- One sheet of a hybrid stepper rotor. Forty make a core 20 mm long, and four cores share 12 N m.
- Around it: a stator bore of 68.3 mm with teeth 1.7 mm wide; radial gap 0.12 mm.
- The three-phase winding has to give full steps of 1.2 degrees, six to a tooth pitch.
- Inside: a 24.97 mm shaft with a keyway 4 mm wide, its floor 10.7 mm from the axis.
- Magnet rings, 62 mm outside and 25.2 mm inside, lie between cores. The two cores at each magnet must stand half a tooth pitch apart, though all sheets are the same.
- Turns at up to 1,500 rpm past 42 stator teeth, which make its flux pulse.
- Needed: 1.6 million a year.

Six steps of 1.2 degrees make a 7.2 degree pitch, hence 50 teeth. I stamp them from 0.5 mm M400-50A on a progressive die, since 42 x 25 = 1,050 stator teeth pass each second and thin sheet limits the eddy currents. The outside is 68.06 mm, finished by grinding the cores on their shaft.

The tips are 1.7 mm wide, like the stator's. The teeth are 2 mm deep and widen to 2.3 mm at the root, where the most flux passes.

One die serves both positions of the cores. The tongue in the bore stands a quarter pitch, 1.8 degrees, off a tooth. Turn a core over and its teeth lie 1.8 degrees to the other side, 3.6 degrees apart in all.

The tongue is 3.95 mm wide and 1.6 mm high, and clears the keyway's floor by 0.2 mm. Over 80 mm of cores its flank sees about 10 MPa at 12 N m. Six 8 mm holes on a 40 mm circle take out some mass.

CAD program (CadQuery, mm):

```python
"""Rotor lamination."""

import math
import cadquery as cq

SHEET = 0.5
BORE, AIR_GAP = 68.3, 0.12  # the bore is honed and the rotor ground
TOOTH_W = 1.7
ROTOR_D, ROTOR_TEETH, ROTOR_TOOTH_H = BORE - 2 * AIR_GAP, 50, 2
ROTOR_ROOT_W = 2.3  # the teeth widen toward their roots, which carry the most flux
CORE_BORE = 25
CORE_HOLES, CORE_HOLE_D, CORE_HOLE_PCD = 6, 8, 40
TONGUE_W, TONGUE_H = 4, 1.8


def polar(radius, angle):
    return radius * math.cos(math.radians(angle)), radius * math.sin(math.radians(angle))


def tooth_flank(radius, angle, side, width=TOOTH_W):
    """The point at that radius on one flank of the tooth that stands at that angle."""
    return polar(radius, angle + side * math.degrees(math.asin(width / 2 / radius)))


ROTOR_TOOTH_ANGLES = [90 + (k + 0.25) * 360 / ROTOR_TEETH for k in range(ROTOR_TEETH)]


def rotor_flank(radius, angle, side):
    """The point at that radius on one flank of a tapered rotor tooth."""
    return tooth_flank(radius, angle, side, TOOTH_W + (ROTOR_ROOT_W - TOOTH_W) * (ROTOR_D / 2 - radius) / ROTOR_TOOTH_H)


def rotor_outline():
    tip, root = ROTOR_D / 2, ROTOR_D / 2 - ROTOR_TOOTH_H
    outline = cq.Workplane("XY").moveTo(*rotor_flank(root, ROTOR_TOOTH_ANGLES[0], -1))
    for k, a in enumerate(ROTOR_TOOTH_ANGLES):
        if k > 0:
            outline = outline.lineTo(*rotor_flank(root, a, -1))
        outline = (
            outline.lineTo(*rotor_flank(tip, a, -1))
            .threePointArc(polar(tip, a), rotor_flank(tip, a, 1))
            .lineTo(*rotor_flank(root, a, 1))
        )
    return outline.close()


def rotor_bore():
    tongue = (
        cq.Workplane("XY")
        .center(0, CORE_BORE / 2)
        .rect(TONGUE_W - 0.05, 2 * TONGUE_H - 0.4)
        .extrude(SHEET)
        .edges("|Z")
        .fillet(0.3)
    )
    return cq.Workplane("XY").circle(CORE_BORE / 2).extrude(SHEET).cut(tongue)


result = (
    rotor_outline()
    .extrude(SHEET)
    .cut(rotor_bore())
    .polarArray(CORE_HOLE_PCD / 2, 0, 360, CORE_HOLES)
    .circle(CORE_HOLE_D / 2)
    .cutThruAll()
)
```
